This shaft joins the propeller, the bell and the bearings of a quadcopter motor. Heights are from the top face of the upper of two 684 bearings (4 x 9 x 4 mm, inner ring 5.6 across); the lower bearing's underside is at −11.1. The bell's aluminium hub, pressed on from above, reaches from 1.7 to 5, with a 5 mm bore that has a 0.3 lead-in. On it sits a propeller with a 5 mm bore and a hub 5.5 to 7 thick, under an M5 nut 5 high that pulls with up to 2.5 kN. Thrust lifts the rotor with 14.5 N, and a washer and M3 screw at the lower end must keep it in, without preloading the bearings. The rotor has to slide out for service. Mass counts; 800 a year.

The nut's pull governs. I turn the shaft from 42CrMo4 bar tempered to 30 HRC and plate it with nickel. A 2.5 mm bore saves mass. At the root of the M5 thread about 7.8 mm² remain, so 2.5 kN gives 320 MPa.

A 7.6 mm collar under the hub takes the same pull on 21 mm², or 120 MPa on the aluminium. Below it a step 5.6 across and 0.4 high touches only the bearing's inner ring.

The journal is 3.99 mm, so the rotor slides out, and the bell's seat is 5.03 for a press fit. The shaft ends at −11.2, 0.1 below the lower bearing. The washer seats on that end, and its screw can't squeeze the balls.

The stud stands 12.5 above the hub, enough for propeller and nut, with 7.5 of thread. The M3 thread at the lower end leaves only 0.5 mm of wall, and 0.35 at the end chamfer, the shaft's thinnest place.

The model, in CadQuery:

```python
"""Motor shaft; z runs upward from the motor's foot, so the upper bearing's top face lies at z = 13.5 (TUBE_TOP)."""

import cadquery as cq

BEARING_ID = 4
BEARING_LOW, TUBE_TOP = 2.4, 13.5
LEAD_IN = 0.3
CEILING_Z = 15.2
SEAT_Z = 18.5
SHAFT_D, SHAFT_GRIP, SHAFT_BORE = 5, 0.03, 2.5
STEP_D, STEP_H, COLLAR_D = 5.6, 0.4, 7.6  # the step bears on the inner ring alone; the collar's 21 mm2 take the propeller nut's pull
SHAFT_TOP = 31
SHAFT_TIP = 0.7
KEEPER_THREAD = 5.5
JOURNAL_PLAY = 0.01
END_FLOAT = 0.1
SHAFT_END = BEARING_LOW - END_FLOAT


def section(points):
    """Half a section (r, z), to be revolved about z."""
    return cq.Workplane("XZ").polyline(points).close()


def shaft_journal():
    """From the lower end up to the collar."""
    r = (BEARING_ID - JOURNAL_PLAY) / 2
    return [(r - 0.15, SHAFT_END), (r, SHAFT_END + LEAD_IN), (r, TUBE_TOP), (STEP_D / 2, TUBE_TOP), (STEP_D / 2, TUBE_TOP + STEP_H),
            (COLLAR_D / 2, TUBE_TOP + STEP_H), (COLLAR_D / 2, CEILING_Z)]


def shaft_stud():
    """From the collar up to the tip."""
    r, seat = SHAFT_D / 2, (SHAFT_D + SHAFT_GRIP) / 2
    return [(seat, CEILING_Z), (seat, SEAT_Z - LEAD_IN), (r, SEAT_Z), (r, SHAFT_TOP - 1.5 * SHAFT_TIP), (r - SHAFT_TIP, SHAFT_TOP)]


shaft = section(
    [(SHAFT_BORE / 2, SHAFT_END), *shaft_journal(), *shaft_stud(), (SHAFT_BORE / 2, SHAFT_TOP)]
).revolve(360, (0, 0), (0, 1))
keeper_hole = cq.Workplane("XY", origin=(0, 0, SHAFT_END)).circle(3 / 2).extrude(KEEPER_THREAD)  # M3

result = shaft.cut(keeper_hole)
```
